A planer's feed roller is driven through this shaft end, which sits in a reamed hole in the roller, 18 mm in diameter and 48 mm deep, and also serves as the roller's bearing journal. Outward from the roller's end face, a bronze block with a 20 mm bore covers 0.3 to 26.3 mm, a slot 22 mm wide follows, and sprocket hubs with a 16 mm bore and a 5 mm keyway fill 128.3 to 158.3 mm, where they must be held endwise. When the rollers slip, the torque is 22 N·m and two chains may each pull 500 N the same way, at 139.7 and 155.7 mm; 1,200 are needed a year.

The chains pull far outside the bearing, so bending sets the size. At the block's outer face the moment is 500 × 113.4 + 500 × 129.4 N·mm = 121 N·m, or 156 MPa in a 19.95 mm shaft. Nearly all of it passes on into the roller, so an 18.05 mm inner end, to suit an 18 mm hole, would see up to 210 MPa, reversed at every turn. Mild steel would tire, so I turn the journal from 42CrMo4. Even that would fall short: quenched and tempered, it bears some 500 MPa when smooth, but the edge of a press fit cuts this about 2.7 times, to 185 MPa, and the 210 is 14% over. So the pressed end is 20.05 mm, and I ask the roller's designer to ream the hole to 20 mm in place of 18. The edge of the fit then sees at most the 156 MPa of the 19.95 mm shaft, 16% under the 185.

The 19.95 mm part runs from the block to the sprockets. There it drops to 15.98 mm, and the shoulder locates the hubs.

The inner end is pressed in 45 mm. It has no shoulder to meet the roller, so a stop on the press sets the depth. The 20.05 mm part ends 1 mm inside the hole, so that it can't reach the block's 20 mm bore. Even 20 MPa on that fit holds 20 × 2,765 mm² × 0.12 × 10 mm = 66 N·m, so it needs no pin.

One 25 mm keyway serves the hubs. The shaft ends 0.3 mm short of the outer one, so a washer and an M6 screw in the end clamp the hubs and not the shaft.

The part in CadQuery (millimetres):

```python
"""Drive journal. Pressed into a feed roller, which would be too long for the lathe in one piece.

z runs outward along the axis, from a point 32.3 outside the roller's end face.
"""

import cadquery as cq

CHEEK_X = 294
BLOCK_X = 262
JOURNAL_X = BLOCK_X - 0.3
KEY_WIDTH, KEY_LENGTH, KEY_MIDDLE, KEY_FLOOR = 5, 25, 110, 5
SPROCKET_Z = 96
SPROCKET_L = 14
CHAIN_SPACING = 16  # 06B-1 is 13.5 over its pins; the clips of the two connecting links face away from each other
SPROCKET_END = SPROCKET_Z + SPROCKET_L + CHAIN_SPACING
JOURNAL_END = SPROCKET_END - 0.3
TAP_D, TAP_PITCH, TAP_DEPTH = 6, 1, 14
EDGE = 0.5

ROLLER_FACE, JOURNAL_PRESSED = JOURNAL_X - CHEEK_X, 45
JOURNAL_START = ROLLER_FACE - JOURNAL_PRESSED
FIT_END = ROLLER_FACE - 1  # inside the roller's 20 mm hole, clear of the block's bore
PRESSED_R, BEARING_R, SPROCKET_R = 20.05 / 2, 19.95 / 2, 15.98 / 2

# A shaft of three steps, chamfered toward its ends
journal = (
    cq.Workplane("XZ")
    .polyline([
        (0, JOURNAL_START),
        (PRESSED_R - EDGE, JOURNAL_START),
        (PRESSED_R, JOURNAL_START + EDGE),
        (PRESSED_R, FIT_END),
        (BEARING_R, FIT_END),
        (BEARING_R, SPROCKET_Z - EDGE),
        (BEARING_R - EDGE, SPROCKET_Z),
        (SPROCKET_R, SPROCKET_Z),
        (SPROCKET_R, JOURNAL_END - EDGE),
        (SPROCKET_R - EDGE, JOURNAL_END),
        (0, JOURNAL_END),
    ])
    .close()
    .revolve(360, (0, 0), (0, 1))
)

keyway = (
    cq.Workplane("YZ")
    .workplane(offset=KEY_FLOOR)
    .center(0, KEY_MIDDLE)
    .slot2D(KEY_LENGTH, KEY_WIDTH, 90)
    .extrude(5)
)

# Tapped hole in the end, with the drill's full depth and point below the thread
drill_d = TAP_D - TAP_PITCH
drill_depth = TAP_DEPTH + 2 * TAP_PITCH
tapped_hole = (
    cq.Workplane("XZ", origin=(0, 0, JOURNAL_END))
    .polyline([
        (0, 1),
        (TAP_D / 2, 1),
        (TAP_D / 2, -TAP_DEPTH),
        (drill_d / 2, -TAP_DEPTH),
        (drill_d / 2, -drill_depth),
        (0, -drill_depth - 0.3 * drill_d),
    ])
    .close()
    .revolve(360, (0, 0), (0, 1))
)

result = journal.cut(keyway).cut(tapped_hole)
```
